Three enamelled leads, 1.4 mm thick, run round under a motor's stator, and this part keeps them and their splices off the aluminium base and guides them into a terminal board. Heights are from the mounting face. It stands in a ring-shaped well with its floor at 9, 43.6 mm outside, round a tube 20.2 mm across that has a flat 9.4 from the axis at -48° from +x. The stator rests on it at 18.8. The splices, 3 mm thick, lie at radius 17.5 and height 11.5; coil wires come as near as 11.4 to the axis, and leads reach out to radius 20.4. At 180° a slot, 13.6 x 4.6 mm and centred 17.7 from the axis, leads down to the board at 7.4, whose three holes are 4.3 mm apart; the outer leads arrive from the sides. Epoxy is cast round it all, and the copper runs hot. 3,000 a year.

The part has to insulate, stand the heat of copper and curing resin, and hold three lead positions, so I mould it in PBT-GF30. It is a trough with walls about 1 mm thick and 0.5° of draft.

The floor lies on the well, just under the splices. The rim is 43.2 mm across, 0.2 mm clear a side, and rises to 14 mm. The hub reaches up to the stator and sets its height. Its bore is 20.4 mm at the stator with a flat that keys it to the tube; it widens downward to a 21.3 mm lead-in.

A tapered spout enters the slot with 0.1 mm of play and stops 0.3 mm above the board. Three funnels narrow from 3.1 to 1.7 mm and bring the leads to the board's pitch. The outer two lean 0.6 mm toward the bends of their leads.

The gate sits on a flat 0.6 mm deep beside the spout, so its stub stays off the well's wall.

The part in CadQuery (millimetres):

```python
"""Lead carrier."""

import math
import cadquery as cq

EDGE = 0.2  # broken edges
LEAD_SLOT_L, LEAD_SLOT_W = 13.6, 4.6  # above the board, for the lead carrier's spout
WELL_FLOOR = 9
STACK_Z = 18.8
SPLICE_ANGLE = 48
STATOR_CLOCK = -SPLICE_ANGLE  # one splice lies opposite the slot
CARRIER_T, CARRIER_DRAFT = 1, 0.5
CARRIER_D, CARRIER_RIM = 43.2, 14
CARRIER_BORE, CARRIER_FLAT = 20.4, 9.5  # at the stack
CARRIER_MOUTH = 21.3  # lead-in for the tube
GATE_SUNK, GATE_FLAT_W = 0.6, 10  # a flat in the rim keeps the gate's stub off the well's wall
SPOUT_L, SPOUT_TAPER, SPOUT_PLAY = 1.3, 20, 0.1
FUNNEL_D, FUNNEL_LEAN = 3.1, 0.6  # the outer funnels lean toward the bends of their leads
PAD_PITCH = 4.3
JOINT_X = -17.7
LEAD_HOLE = 1.7
TERMINALS = [-PAD_PITCH, 0, PAD_PITCH]


def keyed_bore(plane, d, flat):
    """Round, with the flat that keys it to the tube."""
    r = d / 2
    h = math.sqrt(r**2 - flat**2)
    return plane.moveTo(flat, -h).lineTo(flat, h).threePointArc((-r, 0), (flat, -h)).close()


def carrier_bore():
    """The room for the tube: keyed like the stack, widening toward the base, with a lead-in there."""
    depth = STACK_Z - WELL_FLOOR
    widening = depth * math.tan(math.radians(CARRIER_DRAFT))
    base = keyed_bore(cq.Workplane("XY", origin=(0, 0, WELL_FLOOR)), CARRIER_BORE + 2 * widening, CARRIER_FLAT + widening)
    room = keyed_bore(base.workplane(offset=depth), CARRIER_BORE, CARRIER_FLAT).loft()
    mouth = cq.Solid.makeCone(CARRIER_MOUTH / 2, CARRIER_FLAT, CARRIER_MOUTH / 2 - CARRIER_FLAT, cq.Vector(0, 0, WELL_FLOOR))
    return room.rotate((0, 0, 0), (0, 0, 1), STATOR_CLOCK).union(cq.Workplane(obj=mouth))


def lead_funnels():
    funnels = cq.Workplane("XY")
    for y in TERMINALS:
        funnels = funnels.union(
            cq.Workplane("XY", origin=(JOINT_X, y, WELL_FLOOR - SPOUT_L))
            .circle(LEAD_HOLE / 2)
            .workplane(offset=SPOUT_L + CARRIER_T)
            .center(0, FUNNEL_LEAN * y / PAD_PITCH)
            .circle(FUNNEL_D / 2)
            .loft()
        )
    return funnels


def make_lead_carrier():
    """Glued under the wound stack, it goes onto the tube with it, stops it on the well's floor and leads its spout into the slot."""
    slope = math.tan(math.radians(CARRIER_DRAFT))
    floor, hub, rim = WELL_FLOOR + CARRIER_T, CARRIER_BORE / 2 + CARRIER_T, CARRIER_D / 2 - (CARRIER_RIM - WELL_FLOOR) * slope
    hub_foot, rim_foot = hub + (STACK_Z - floor) * slope, rim - CARRIER_T - (CARRIER_RIM - floor) * slope
    carrier = (
        cq.Workplane("XZ")
        .polyline([(0, WELL_FLOOR), (CARRIER_D / 2, WELL_FLOOR), (rim, CARRIER_RIM), (rim - CARRIER_T, CARRIER_RIM), (rim_foot, floor),
                   (hub_foot, floor), (hub, STACK_Z), (0, STACK_Z)])
        .close()
        .revolve(360, (0, 0, 0), (0, 1, 0))
        .faces(">Z").edges().fillet(EDGE)
        .rotate((0, 0, 0), (0, 0, 1), 180)  # the seam goes where the gate's flat replaces it
    )
    # Flat for the gate, beside the spout; the wall behind it keeps its thickness
    flat = [(GATE_SUNK - CARRIER_D / 2, WELL_FLOOR), (GATE_SUNK - rim, CARRIER_RIM)]
    wall = (
        cq.Workplane("XZ", origin=(0, GATE_FLAT_W / 2, 0))
        .polyline([*flat, (GATE_SUNK + CARRIER_T - rim, CARRIER_RIM), (GATE_SUNK - rim_foot, floor)])
        .close()
        .extrude(GATE_FLAT_W)
    )
    outside = (
        cq.Workplane("XZ", origin=(0, GATE_FLAT_W, 0))
        .polyline([*flat, (-CARRIER_D, CARRIER_RIM), (-CARRIER_D, WELL_FLOOR)])
        .close()
        .extrude(2 * GATE_FLAT_W)
    )
    carrier = carrier.union(wall).cut(outside)
    brim = carrier.faces("|Z").faces(">Z[-2]").val()
    carrier = carrier.newObject(brim.innerWires()[0].Edges()).fillet(EDGE)
    trough = carrier.faces("|Z").faces(">Z[-3]").val()
    carrier = carrier.newObject(trough.Edges()).fillet(CARRIER_T / 2)

    spout_l, spout_w = LEAD_SLOT_L - 2 * SPOUT_PLAY, LEAD_SLOT_W - 2 * SPOUT_PLAY
    narrowing = 2 * SPOUT_L * math.tan(math.radians(SPOUT_TAPER))
    spout = (
        cq.Workplane("XY", origin=(JOINT_X, 0, WELL_FLOOR - SPOUT_L))
        .slot2D(spout_l - narrowing, spout_w - narrowing, 90)
        .workplane(offset=SPOUT_L)
        .slot2D(spout_l, spout_w, 90)
        .loft()
    )
    return carrier.union(spout).cut(carrier_bore()).cut(lead_funnels())


result = make_lead_carrier()
```
